Tray for about 7 kg of electrical gear under a machine's hood. Datum: midway between the rear posts; x right, y forward, mm.
- Posts with M8 threads: (±260, 0), (±260, 403).
- Feet for M5 screws: controller (120, 313) ±105, ±65; charger (-130, 88) ±110, ±45; contactor (60, 88) and main fuse (190, 88), each ±45 in x; branch fuses (95, 142) ±82 in x.
- M3 standoffs: ±50, ±30 about (-130, 273) and (-130, 363).
- Passing up through it: oil filler, 40 diameter, at (205, 36); hand pump, 30 diameter, at (125, 36); two 16 mm oil hoses at x ±12, slanting through y 12.
- Power cables drop through at y 196, from x -215 to 170.
- Side walls at x ±285.
- Site vibration, some damp. The underside can't be reached once it is fitted.
- 40 a year.

Since no one can hold a nut underneath, every device screws into the plate itself. That sets the thickness. At 5 mm an M5 thread has six turns; a 3 mm sheet would give fewer than four. Seven kilograms hardly loads it.

The shelf is a flat S235 plate of 554 × 440 mm, laser-cut, tapped in a jig and zinc-plated. It stays 8 mm clear of each side wall.

One window of 480 × 50 mm takes all the power cables that drop through, so they can be laid in any order, and 37 mm of plate remains at each end of it. With site vibration, bare laser-cut edges can chafe through a cable's insulation. So the window's edges are rounded to 1 mm on both faces before plating, and each cable wears an abrasion sleeve from 50 mm above the plate to 50 mm below it, tied at both ends so that it can't creep. The oil hoses pass through a notch 52 mm wide that is open at the rear edge, so the shelf can go on or off with them connected. The notch's edges are only 6 mm from the hoses, and bare ones can chafe through them and let oil out under pressure. They are rounded in the same way, and each hose wears the same length of abrasion sleeve, tied likewise. With sleeves 2 mm thick the pair is 44 mm wide and still passes through the notch. Filler and hand pump each get a 46 mm hole, which leaves at least 3 mm all round.

CAD program (build123d, mm):

```python
"""Shelf. The brief's datum is at (0, 1352) here, and the plate's underside at z 499."""

from functools import cache
from math import radians, sin, tan
from build123d import *

CLEAR = {3: 3.4, 4: 4.5, 5: 5.5, 6: 6.6, 8: 9, 10: 11, 12: 13.5, 16: 17.5}


def grid(across, along):
    return [(a, b) for b in along for a in across]


def around(centres, spots):
    return [(x + a, y + b) for x, y in centres for a, b in spots]


PACK_AT = (0, 1450)
FILLER = (205, -62)
HAND_PUMP = (125, -62)
SHELF_Z, SHELF_T, SHELF_Y = 499, 5, (1335, 1775)
SHELF_POSTS = grid((-260, 260), (1352, 1755))
SHELF_TOP = SHELF_Z + SHELF_T
TRACTION_AT, TRACTION_FEET = (120, 1665), grid((-105, 105), (-65, 65))
CHARGER_AT, CHARGER_FEET = (-130, 1440), grid((-110, 110), (-45, 45))
CONTACTOR_AT, FUSE_AT, SMALL_FEET = (60, 1440), (190, 1440), [(-45, 0), (45, 0)]
BRANCH_AT = (95, 1494)
BRANCH_FEET = [(-82, 0), (82, 0)]
SHELF_WINDOW, SHELF_NOTCH = (-240, 240, 1523, 1573), (-26, 26, 1320, 1380)
BOARD_HOLES = grid((-50, 50), (-30, 30))
SHELF_BOARDS = [(-130, 1625), (-130, 1715)]


def point(axis, level, a, b):
    return {"x": (level, a, b), "y": (a, level, b), "z": (a, b, level)}[axis]


def heads(facing, level, spots, frame=Pos(0, 0, 0)):
    """Places for screws, washers and pins whose heads look along facing."""
    turn = {"+x": Rot(0, 90, 0), "-x": Rot(0, -90, 0), "+y": Rot(-90, 0, 0), "-y": Rot(90, 0, 0), "+z": Rot(0, 0, 0), "-z": Rot(180, 0, 0)}[facing]
    return [frame * Pos(*point(facing[1], level, a, b)) * turn for a, b in spots]


CUT = Mode.SUBTRACT
SKETCH_PLANE = {"x": Plane.YZ, "y": Plane.XZ, "z": Plane.XY}


def rect(a0, a1, b0, b1, r=0):
    return [(a0, b0, r), (a1, b0, r), (a1, b1, r), (a0, b1, r)]


def edges_of(corners):
    """Lines and arcs through corners (a, b) or (a, b, radius)."""
    marks = []
    for before, here, after in zip(corners[-1:] + corners, corners, corners[1:] + corners[:1]):
        at = Vector(here[:2])
        u, v = ((Vector(c[:2]) - at).normalized() for c in (before, after))
        r, half = here[2] if len(here) > 2 else 0, radians(u.get_angle(v)) / 2
        marks.append((at + u * r / tan(half), at + (u + v).normalized() * (r / sin(half) - r), at + v * r / tan(half)))
    arcs = [Edge.make_three_point_arc(*m) for m in marks if (m[0] - m[2]).length > 1e-6]
    return arcs + [Edge.make_line(a[2], b[0]) for a, b in zip(marks, marks[1:] + marks[:1]) if (a[2] - b[0]).length > 1e-6]


def outline(corners, plane=Plane.XY):
    with BuildSketch(plane) as sketch:
        make_face(edges_of(list(corners)))
    return sketch.sketch


def plate(axis, start, end, corners, mode=Mode.ADD):
    """An outline extruded along an axis."""
    plane = SKETCH_PLANE[axis].shift_origin((0, 0, 0))
    sketch = outline(corners, Plane(point(axis, min(start, end), 0, 0), plane.x_dir, plane.z_dir))
    extrude(sketch, abs(end - start), dir=point(axis, 1, 0, 0), mode=mode)


def rounds(axis, start, end, d, spots=((0, 0),), mode=Mode.ADD):
    with Locations(*heads("+" + axis, (start + end) / 2, spots)):
        Cylinder(d / 2, abs(end - start), mode=mode)


def holes(axis, start, end, d, spots=((0, 0),)):
    rounds(axis, start, end, d, spots, CUT)


@cache
def make_shelf():
    with BuildPart() as part:
        plate("z", SHELF_Z, SHELF_TOP, rect(-277, 277, *SHELF_Y, 10))
        plate("z", SHELF_Z, SHELF_TOP, rect(*SHELF_WINDOW, 20), CUT)
        plate("z", SHELF_Z, SHELF_TOP, rect(*SHELF_NOTCH, 10), CUT)
        # The edges of window and notch are rounded on both faces, to spare the cables and hoses
        rims = [e for e in part.faces().filter_by(Axis.Z).edges() if abs(e.center().X) < 250 and SHELF_Y[0] + 1 < e.center().Y < SHELF_Y[1] - 1]
        fillet(rims, 1)
        holes("z", SHELF_Z, SHELF_TOP, 46, around([PACK_AT], [FILLER, HAND_PUMP]))
        holes("z", SHELF_Z, SHELF_TOP, CLEAR[8], SHELF_POSTS)
        holes("z", SHELF_Z, SHELF_TOP, 5, around([TRACTION_AT], TRACTION_FEET) + around([CHARGER_AT], CHARGER_FEET) + around([CONTACTOR_AT, FUSE_AT], SMALL_FEET) + around([BRANCH_AT], BRANCH_FEET))
        holes("z", SHELF_Z, SHELF_TOP, 3, around(SHELF_BOARDS, BOARD_HOLES))
    return part.part


result = make_shelf()
```
